A triangular box frame carries a moving platform on a ship. This job is the bottom plate of one of its three sides, 18 a year.

Datum: frame centre, x out through the middle of the side, y along it.

- Tip plates butt on from (1970, ±802) to (1490, ±1080).
- Cross-tie plates butt on from (1120, ±739) to (895, ±350).
- Two webs stand on it along the side, outer faces at x = 1535 and 1870.
- Two 6 mm webs from each cross-tie run on over the plate to the inner one of these, 35 and 39 mm inside the edges of the cross-tie's plate.
- A 180 mm tube stands on it at (1960, 370), over a stool with a 350 mm round cap. The cap has three M24 threads on a 280 mm circle, at −80°, 0° and 80° from x.

At worst the stool sees 183 kN of shear together with 168 kN of uplift. The middle of the frame stays open for cables. Outdoors, salt.

One plate has to join four others, so I cut it whole from 12 mm S355: a strip along the side, with two arms reaching in to the cross-ties. Every butt edge is straight, which suits welding. The inner corners beside the openings have a 150 mm radius, because the side's force turns there.

The stool lies partly outside the strip. A lobe of 200 mm radius covers its cap with 25 mm to spare and leaves at least 60 mm from each bolt's centre to the edge. Fillets of 250 mm lead it into the outer edge.

The three holes are 26 mm, so the bolts hold by friction. With 247 kN of preload each and 0.4 on bare blasted steel, 0.4 × (3 × 247 − 168) = 229 kN against 183 kN. The seat and the places under the heads are therefore masked from paint.

CAD program (CadQuery, mm):

```python
"""Base lower flange, with the stool's bolt holes. From the frame's centre, x runs out through the middle of the side and y along it; z runs up from the plate's underside."""

from math import cos, radians, sin
import cadquery as cq


def sind(angle):
    return sin(radians(angle))


def cosd(angle):
    return cos(radians(angle))


def polar(radius, angle):
    return radius * cosd(angle), radius * sind(angle)


EDGE_BREAK = 0.3  # on the cut edges that hands and paint meet
BASE_T = 12
BASE_N = 1970
BASE_INNER_N = 1490
RAMP_R = (1680, 2400)
TIE_R = (750, 1200)
TIE_HALF = 600
OPENING_R = 150
FOOT_AT = (1960, 370)
FOOT_LOBE_R = 200
FOOT_BLEND = 250
STOOL_BOLTS = [polar(140, a) for a in (-80, 0, 80)]  # they clamp bare, blasted steel, and the joint is painted over once they are tight


def across(r, n):
    """From the frame's centre, r runs out along a tip and n out through a side: how far a point at r and n lies from its tip's middle line; with the two swapped, from its side's."""
    return (n - r / 2) / cosd(30)


def on_tie(r):
    return r / 2 + TIE_HALF * cosd(30), r * cosd(30) - TIE_HALF / 2


opening_y = across(BASE_INNER_N, TIE_R[1])
half = [
    (BASE_N, across(BASE_N, RAMP_R[0])),
    (BASE_INNER_N, across(BASE_INNER_N, RAMP_R[0])),
    (BASE_INNER_N, opening_y),
    on_tie(TIE_R[1]),
    on_tie(TIE_R[0]),
]
outline = [*half, (2 * TIE_R[0], 0), *((x, -y) for x, y in reversed(half))]

# The plate, with the corners of its openings rounded
flange = (
    cq.Workplane("XY")
    .polyline(outline)
    .close()
    .extrude(BASE_T)
    .edges("|Z")
    .edges(cq.selectors.BoxSelector(
        (BASE_INNER_N - 1, -opening_y - 1, 0),
        (2 * TIE_R[0] + 1, opening_y + 1, BASE_T),
    ))
    .fillet(OPENING_R)
)

# The foot's lobe, blended into the outer edge
foot = cq.Workplane("XY", origin=(*FOOT_AT, 0))
flange = (
    flange.union(foot.circle(FOOT_LOBE_R).extrude(BASE_T))
    .edges("|Z")
    .edges(cq.selectors.BoxSelector(
        (BASE_N - 1, FOOT_AT[1] - FOOT_LOBE_R, 0),
        (BASE_N + 1, FOOT_AT[1] + FOOT_LOBE_R, BASE_T),
    ))
    .fillet(FOOT_BLEND)
)

# The stool's bolt holes
flange = flange.cut(foot.pushPoints(STOOL_BOLTS).circle(13).extrude(BASE_T))

result = flange.faces("|Z").edges().chamfer(EDGE_BREAK)
```
